An 80 mm quadcopter's frame plate carries everything else; 800 a year, used dry. From the middle of the rotors (x aft, y right), motors hang below at (±28.3, ±28.3), each on three M1.4 screws on a 6.6 mm circle, with a 2.9 mm shaft clip standing up in the middle. Boards hang on M2 screws at (±18, 0), (0, ±18) and (48.4, ±9.6); those at (-18, 0) and (0, ±18) run through M2 nuts pressed into 3 mm holes from below. M2 guard screws come down at (0, ±18) and (48.7, ±15.4), and M1.6 screws go up at (-28.3, ±8.5) into the front guard support. Camera dampers with 2.6 mm necks sit at (-49.7, ±13) and (-30.4, 0), and an 18.2 mm wide camera carrier hangs between x -52 and -35. A battery slides in 1.2 mm above the plate, and a USB socket at (7.7, 0) is reached from above. Pegs up to 1.5 mm enter at (-28.3, ±5.5) and (0, ±11.5), and a 1.5 mm key on each rear guard support fits into the tail's edge at (51, ±13.3). Each motor lifts 1 N; a landing pulls up 140 N at either (0, ±18).

Everything here is a hole pattern in one plane, so a flat plate does the job: 2 mm FR4, drilled and routed, with no tool to buy.

Two rails run along the middle, with windows between them; one window opens over the USB socket. The nose is a fork, open for the camera carrier. Each motor pad hangs on a 4.3 mm strut and a 2.2 mm one, which brace it sideways. The wide strut alone would see 1 N x 29.8 mm / 2.87 mm³ = 10 MPa.

The landing pull bends the side blocks. At the peg holes 8.9 mm of width is left, and 140 N x 6.5 mm / 5.9 mm³ gives about 155 MPa there. Further in, a second window in front of the one over the USB socket would leave a bar only 5 mm wide between them, which is too weak: alone it would see 140 N x 10.5 mm / 3.33 mm³ = 440 MPa, against about 350 MPa for FR4 in its weaker direction, and the thin rails would help it little. So there is no window between x -21 and 2.5, which leaves at least 8.5 mm under each side block, and 140 N x 10.5 mm / 5.67 mm³ gives about 260 MPa. How the rest of the plate shares that load needs a test.

Board screws in the battery's way get 90 degree countersinks that put the heads 0.1 mm below the surface. A 3.4 mm hole in each pad clears the shaft clip. Inside corners have 0.8 mm radii for the cutter.

CAD program (FreeCAD, mm):

```python
"""Main plate."""

import FreeCAD as App
import Part
from FreeCAD import Vector
from math import atan2, cos, degrees, radians, sin, sqrt

WHEELBASE = 80
ARM = WHEELBASE / 2 / sqrt(2)
ROTORS = {
    "front left": (-1, -1, -1, -29),
    "rear left": (1, -1, 1, 53),
    "rear right": (1, 1, -1, 50),
    "front right": (-1, 1, 1, -30),
}
PLATE_T = 2
CORNER_R = 0.8
STACK_PITCH = 25.5  # the whoop board pattern: 25.5 mm square, M2
STACK_R = STACK_PITCH / sqrt(2)
STACK_HOLES = [(-STACK_R, 0), (STACK_R, 0), (0, -STACK_R), (0, STACK_R)]
WIDE_STRUT, THIN_STRUT = 4.3, 2.2
STRUT_ROOT_Y = 19
NOSE_STRUT_END, TAIL_STRUT_END = (-51, 15.6), (47, 14.5)
TAIL_X = 51
SPINE = [(-53, 10), (-53, 15.6), (-51.8, 17.2), (-49.3, 17.2), (-46, 12.5), (-30, 11.7), (-12, 9.9), (-6, 9.9), (-4, 14), (-4, 19), (4, 19), (4, 14), (6, 9.7),
         (12, 9.7), (17, 8.5), (43, 8.5), (45.5, 11.5), (45.5, 15), (43.5, 17.8), (TAIL_X, 17.8), (TAIL_X, 0), (-33, 0), (-33, 8), (-35, 9.8)]
# Half outlines of the windows between the rails; none from x -21 to 2.5, where the landing pull bends the plate
WINDOWS = [[(-25.5, 9), (-21, 8.6)], [(2.5, 7.5), (12, 7.5), (15, 6.7)], [(21, 6.3), (45, 6.3), (46, 6.9), (49, 6.9), (49, 4.1), (46.8, 3.6)]]
PAD_LOBE_R, PAD_WAIST_R, PAD_HOLE = 2.2, 4, 3.4
M14_CLEAR, M16_CLEAR, M2_CLEAR = 1.5, 1.8, 2.2
FRONT_SCREW = (-28.3, 8.5)
REAR_SCREW = (48.7, 15.4)
TAIL_SCREWS = [(48.4, -9.6), (48.4, 9.6)]
NUT_HOLE = 3
PEG_HOLE = 1.5
FRONT_PEG_Y = 5.5
STRAP_PEG_Y = 11.5
TAIL_NOTCH_Y, TAIL_NOTCH_D = 13.3, 1.7
SUNK_HOLES = {NUT_HOLE: STACK_HOLES[:1], M2_CLEAR: [STACK_HOLES[1], *TAIL_SCREWS]}
M2_HEAD = 3.8
HEAD_SUNK = 0.1
DAMPERS = [(-49.7, -13), (-49.7, 13), (-30.4, 0)]
DAMPER_NECK = 2.6
MOTOR_PCD = 6.6  # the whoop motor pattern: 3 x M1.4 on 6.6
MOTOR_HOLE_START = 60
UP = Vector(0, 0, PLATE_T)


def polar(radius, angle):
    return Vector(radius * cos(radians(angle)), radius * sin(radians(angle)), 0)


def polygon(points):
    points = [Vector(*p) for p in points]
    return Part.Face(Part.makePolygon(points + points[:1]))


def cutter_corners(face, radius):
    """A flat face with the radius that a cutter leaves in each inside corner."""
    outer = face.OuterWire
    outline = Part.Face(outer).makeOffset2D(radius).makeOffset2D(-radius)
    windows = [Part.Face(w).makeOffset2D(-radius).makeOffset2D(radius) for w in face.Wires if not w.isSame(outer)]
    return outline.cut(windows)


def trefoil(lobe_r, waist_r):
    """Three lobes round the motor screws, joined by hollow arcs."""
    pitch_r = MOTOR_PCD / 2
    reach = pitch_r / 2 + sqrt((lobe_r + waist_r) ** 2 - 0.75 * pitch_r**2)

    def touch(lobe, waist):
        centre = polar(pitch_r, lobe)
        return centre + (polar(reach, waist) - centre).normalize() * lobe_r

    edges = []
    for a in range(MOTOR_HOLE_START, 360, 120):
        edges.append(Part.Arc(touch(a, a - 60), polar(pitch_r + lobe_r, a), touch(a, a + 60)).toShape())
        edges.append(Part.Arc(touch(a, a + 60), polar(reach - waist_r, a + 60), touch(a + 120, a + 60)).toShape())
    return Part.Face(Part.Wire(edges))


def motor_place(sx, sy):
    """A motor's place on the plate, with its x along the wide strut."""
    heading = degrees(atan2(sy * (STRUT_ROOT_Y - ARM), -sx * ARM))
    return App.Placement(Vector(sx * ARM, sy * ARM, 0), App.Rotation(Vector(0, 0, 1), heading))


MOTORS = [motor_place(sx, sy) for sx, sy, _, _ in ROTORS.values()]
MOTOR_HOLES = [polar(MOTOR_PCD / 2, MOTOR_HOLE_START + 120 * k) for k in range(3)]
PLATE_HOLES = {
    M14_CLEAR: [m.multVec(h) for m in MOTORS for h in MOTOR_HOLES],
    M16_CLEAR: [(FRONT_SCREW[0], s * FRONT_SCREW[1]) for s in (-1, 1)],
    M2_CLEAR: [(REAR_SCREW[0], s * REAR_SCREW[1]) for s in (-1, 1)],
    NUT_HOLE: STACK_HOLES[2:],
    DAMPER_NECK: DAMPERS,
    PAD_HOLE: [m.Base for m in MOTORS],
}
PEG_HOLES = [(x, s * y) for x, y in ((FRONT_SCREW[0], FRONT_PEG_Y), (0, STRAP_PEG_Y)) for s in (-1, 1)]


def plate_outline():
    faces = [polygon(SPINE), polygon([(x, -y) for x, y in SPINE])]
    for (sx, sy, _, _), motor in zip(ROTORS.values(), MOTORS):
        pad = motor.Base
        tip = NOSE_STRUT_END if sx < 0 else TAIL_STRUT_END
        for end, width in ((Vector(0, sy * STRUT_ROOT_Y, 0), WIDE_STRUT), (Vector(tip[0], sy * tip[1], 0), THIN_STRUT)):
            side = (end - pad).cross(Vector(0, 0, 1)).normalize() * (width / 2)
            faces.append(polygon([pad + side, end + side, end - side, pad - side]))
        faces.append(trefoil(PAD_LOBE_R, PAD_WAIST_R).transformed(motor.toMatrix()))
    openings = [polygon([*half, *[(x, -y) for x, y in reversed(half)]]).extrude(UP) for half in WINDOWS]
    for y in (-TAIL_NOTCH_Y, TAIL_NOTCH_Y):
        openings.append(Part.makeCylinder(TAIL_NOTCH_D / 2, PLATE_T, Vector(TAIL_X, y, 0)))
    solids = [face.extrude(UP) for face in faces]
    blank = solids[0].fuse(solids[1:]).removeSplitter().cut(openings).removeSplitter()
    bottom = [f for f in blank.Faces if f.CenterOfMass.z < 0.001][0]
    return cutter_corners(bottom, CORNER_R)


plate = plate_outline().extrude(UP)

holes = []
for diameter, places in [*PLATE_HOLES.items(), (PEG_HOLE, PEG_HOLES), *SUNK_HOLES.items()]:
    for place in places:
        holes.append(Part.makeCylinder(diameter / 2, PLATE_T, Vector(*place)))
plate = plate.cut(holes)

sink_r = M2_HEAD / 2 + HEAD_SUNK
sinks = []
for diameter, places in SUNK_HOLES.items():
    depth = sink_r - diameter / 2  # 90 degree countersink
    for x, y in places:
        sinks.append(Part.makeCone(diameter / 2, sink_r, depth, Vector(x, y, PLATE_T - depth)))
plate = plate.cut(sinks)

result = plate.removeSplitter()
Part.show(result)
```
